A camera hangs under the overhanging brow of a submersible model and looks forward. It does not work, but it must look right from close by.

Datum: the point on the lens axis straight below the middle of the mounting place. The lens axis is level and on the hull's centreline.

- The brow's underside is about 105 mm above the datum. It is painted ABS and rises forward at about 36 degrees, as in the surface data supplied. A seam between the hull's halves crosses the mounting place.
- The hull's nose is about 60 mm ahead of the datum. The camera stays behind it.
- The real camera is about 0.2 m long; the scale is 1:5.
- Someone will bump it: 10 N sideways at the lens.
- Dry exhibition halls. Three a year.

Hanging 105 mm down, the camera turns a 10 N bump into 1.05 N m at its root, so the root decides the shape. A round mast, 28 mm thick, is cut off along the sloping brow with a 0.05 mm glue line. The slanted cut leaves an oval of about 760 mm², and the bump puts only 0.4 MPa on the bond. The joint also bridges the hull's seam.

The mast's blank ends 120 mm above the datum, because the brow over its fore edge is about 116.4 mm up. A blank of 115 mm would leave an open gap up to 1.4 mm high at the front, where it shows. At 120 mm the whole top lies inside the brow, and the cut trims all of it.

Below the mast, a 42 mm collar and an 18 mm neck suggest a swivel. The camera body is 24 mm in diameter and 44 mm long, 0.22 m at full size. It reaches 24 mm ahead of the datum, well behind the nose. A flared hood stands 4 mm past the lens face, so the lens is set back and can be painted dark.

Everything is one resin print, for fine edges and no joints that could break off. Solid, it weighs about 0.1 kg, which the bond carries easily.

CAD program (CadQuery, mm):

```python
"""Dummy camera, drawn in its place on the hull: the datum is at (718, 0, 462), x points forward and z up."""

import math
import cadquery as cq

BOND = 0.05
LAP = 9  # each half's sections are centred this far past the seam, which gives the plug its draft
HULL_ROWS = [  # control sections of the round body: x, keel, crown, half width
    (-910, 424, 472, 24), (-855, 403, 493, 45), (-780, 371, 525, 77), (-680, 328, 568, 120), (-580, 285, 611, 163), (-480, 242, 654, 206),
    (-380, 210, 693, 243), (-280, 178, 721, 272), (-180, 160, 744, 283), (-80, 160, 744, 283), (40, 160, 744, 283), (160, 160, 744, 283),
    (270, 160, 744, 283)]
BOW_NET = [  # control points of chin and brow, keel to crown; the last row is the stem
    [(349, 0, 157), (348, 71, 166), (348, 131, 189), (348, 184, 223), (353, 228, 269), (358, 263, 326), (363, 283, 386), (362, 290, 443),
     (362, 287, 499), (367, 270, 565), (370, 233, 630), (373, 184, 680), (375, 130, 715), (378, 70, 738), (380, 0, 747)],
    [(415, 0, 165), (412, 69, 173), (405, 127, 194), (400, 178, 226), (405, 225, 272), (416, 262, 333), (426, 280, 396), (427, 283, 435),
     (429, 285, 472), (446, 271, 547), (462, 231, 624), (472, 179, 680), (481, 126, 715), (485, 68, 738), (489, 0, 747)],
    [(463, 0, 172), (458, 68, 181), (442, 123, 198), (431, 175, 227), (429, 222, 273), (433, 258, 336), (447, 276, 401), (457, 281, 437),
     (462, 280, 465), (504, 271, 531), (536, 231, 616), (554, 174, 680), (566, 120, 715), (575, 65, 737), (579, 0, 745)],
    [(485, 0, 179), (485, 63, 185), (471, 115, 200), (458, 170, 231), (450, 214, 280), (450, 249, 342), (466, 266, 408), (478, 270, 449),
     (489, 264, 465), (552, 267, 522), (604, 230, 605), (622, 168, 675), (633, 114, 710), (640, 59, 731), (641, 0, 738)],
    [(495, 0, 183), (498, 58, 192), (497, 101, 203), (482, 147, 246), (480, 180, 298), (486, 204, 356), (503, 218, 421), (519, 220, 466),
     (534, 218, 475), (614, 235, 537), (681, 215, 601), (686, 153, 667), (684, 104, 701), (685, 52, 720), (680, 0, 727)],
    [(499, 0, 187), (503, 48, 197), (514, 87, 213), (511, 108, 259), (524, 122, 313), (542, 129, 371), (565, 135, 434), (578, 138, 479),
     (590, 135, 491), (672, 161, 556), (740, 164, 608), (735, 123, 658), (723, 85, 688), (715, 45, 707), (707, 0, 716)],
    [(502, 0, 189), (508, 34, 200), (517, 70, 225), (534, 86, 266), (553, 86, 319), (577, 86, 376), (601, 86, 439), (620, 91, 489),
     (621, 91, 506), (698, 104, 563), (766, 107, 613), (763, 86, 651), (746, 60, 679), (732, 33, 697), (720, 0, 708)],
    [(503, 0, 191), (511, 18, 203), (520, 38, 230), (535, 55, 271), (556, 63, 324), (579, 66, 382), (603, 67, 443), (625, 71, 494),
     (628, 64, 507), (710, 57, 564), (780, 56, 615), (777, 45, 648), (759, 31, 674), (742, 17, 691), (726, 0, 704)],
    [(504, 0, 192), (512, 0, 204), (523, 0, 230), (540, 0, 271), (561, 0, 324), (584, 0, 381), (608, 0, 441), (627, 0, 490),
     (631, 0, 505), (714, 0, 564), (784, 0, 615), (782, 0, 647), (764, 0, 673), (744, 0, 689), (728, 0, 702)],
]
CAMERA_X, CAMERA_Z = 718, 462
DATUM = (CAMERA_X, 0, CAMERA_Z)


def flipped(point):
    x, y, z = point
    return (x, -y, z)


GIRTH = len(BOW_NET[0]) - 1


def hull_net():
    step = math.pi / GIRTH
    full = 3 / (2 + math.cos(step))  # control points stand outside the circle that they give
    net = [[(x, full * (half + LAP) * math.sin(k * step), (keel + crown - full * (crown - keel) * math.cos(k * step)) / 2) for k in range(GIRTH + 1)]
           for x, keel, crown, half in HULL_ROWS] + BOW_NET
    net.append([flipped(p) for p in net[-2]])
    return [[flipped(row[1]), *row, flipped(row[-2])] for row in net]


HULL_NET = hull_net()


def net_point(along, around):
    """A point of the cubic B-spline surface over the net."""
    def weights(t, count):
        first = min(int(t), count - 4)
        u = t - first
        return list(enumerate(((1 - u) ** 3, 3 * u**3 - 6 * u**2 + 4, -3 * u**3 + 3 * u**2 + 3 * u + 1, u**3), first))

    shares = [(a * b / 36, HULL_NET[i][j]) for i, a in weights(along, len(HULL_NET)) for j, b in weights(around, GIRTH + 3)]
    x, y, z = (sum(share * point[k] for share, point in shares) for k in range(3))
    return cq.Vector(x, y - LAP, z)


def skin(depth):
    """The port side of the hull, lofted so deep under its outer face."""
    stem, sections = len(HULL_NET) - 3, []
    for along in [k / 3 for k in range(3 * stem + 1)]:
        row, u = [], min(along, stem - 0.02)
        for v in [k / 2 for k in range(2 * GIRTH + 1)]:
            normal = (net_point(u, v + 0.01) - net_point(u, v - 0.01)).cross(net_point(u + 0.01, v) - net_point(u - 0.01, v))
            p = net_point(along, v) - normal.normalized() * depth
            row.append(cq.Vector(p.x if along else net_point(0, 0).x, -LAP if along == stem or v in (0, GIRTH) else p.y, p.z))
        spline = cq.Edge.makeSpline(row, parameters=[float(k) for k in range(len(row))])
        sections.append(cq.Wire.assembleEdges([spline]))
    return cq.Workplane(obj=cq.Solid.makeLoft(sections)).faces("%BSPLINE").val()


# the mast ends inside the brow, which trims it
mast = (
    cq.Workplane("XZ", origin=DATUM)
    .polyline([(0, 4), (9, 4), (9, 16), (21, 16), (21, 34), (14, 38), (14, 120), (0, 120)])
    .close()
    .revolve(360, (0, 0, 0), (0, 1, 0))
    .edges(cq.selectors.RadiusNthSelector(-1))
    .fillet(2)
)
barrel = (
    cq.Workplane("XY", origin=DATUM)
    .polyline([(-20, 0), (20, 0), (20, 9), (24, 11), (24, 14), (12, 14), (12, 12), (-20, 12)])
    .close()
    .revolve(360, (0, 0, 0), (1, 0, 0))
    .faces("<X")
    .edges()
    .fillet(4)
)
camera = mast.union(barrel)

# the port half is trimmed to the skin, then mirrored across the seam
port = cq.Workplane("XY", origin=DATUM).box(100, 50, 300, centered=(True, False, True))
result = (
    camera.intersect(port)
    .split(skin(-BOND))
    .solids("<Z")
    .mirror("XZ", union=True)
)
```
